- Hangs a stepper motor under a machine plate, beside the turret it swings. The origin is the motor's axis; x points to the turret's axis, 45 mm away.
- Motor NEMA 17: 22 mm pilot, M3 threads on a 31 mm square, 0.4 N m, 0.28 kg. It hangs below this part, and its 18-tooth pinion, module 1, works above.
- Three M4 standoffs come down at (-29, -22), (-35, 18) and (3, 34).
- The turret's gear has a hub 46 mm across that reaches down past this part's upper face.
- A proximity sensor, M8 x 1, stands upright at (30, 26) and looks at the gear. Its height must be adjustable.
- The gears' mesh must be adjustable too.
- Quantity: 20 a year.

At the pinion's 9 mm radius the motor's torque makes 0.4 / 0.009 = 44 N, and the motor weighs little. A flat 3 mm plate of 6061 is enough, cut by laser in one go.

The outline is drawn round what it carries. On the turret's side it stops at x = 20, 2 mm from the gear's hub, then slants out to an ear for the sensor. The slant runs from (20, 13) to (38, 24). That leaves 1.1 mm to the hub, which turns, and 1.9 mm of metal beside the sensor's hole. With both corners 1 mm lower in y, only about 0.3 mm would be left to the hub. The 0.25 mm that the plate can shift would take nearly all of it, and a laser's error of 0.1 mm would then be enough to make them rub.

The motor's pilot sits in a 22.4 mm hole. The standoff holes are 4.5 mm for M4 screws, so the whole plate can shift 0.25 mm each way to set the backlash. The sensor's hole is tapped M8 x 1, which sets its height; its lock nut holds it.

CAD program (OpenSCAD, mm):

```openscad
// Stepper plate.

$fn = 96;

STEPPER_PLATE_T = 3;
STEPPER_POSTS = [[-29, -22], [-35, 18], [3, 34]];  // from the stepper's axis
HOME_SENSOR = [30, 26];
CLEAR_3 = 3.4;
CLEAR_4 = 4.5;

NEMA_SCREWS = [for (x = [-15.5, 15.5], y = [-15.5, 15.5]) [x, y]];  // NEMA 17

module holes(spots, d) {
    for (spot = spots)
        translate(spot) circle(d = d);
}

// Rounds the outer corners, then the inner ones.
module outline(corners, radius) {
    offset(r = -radius) offset(delta = radius)
        offset(r = radius) offset(delta = -radius)
            polygon(corners);
}

t = STEPPER_PLATE_T;

linear_extrude(height = t)
    difference() {
        outline([[-37, -29], [20, -29], [20, 13], [38, 24], [38, 41], [-6, 41], [-43, 24]], 4);
        holes([[0, 0]], 22.4);
        holes(NEMA_SCREWS, CLEAR_3);
        holes(STEPPER_POSTS, CLEAR_4);
        holes([HOME_SENSOR], 8);
    }
```
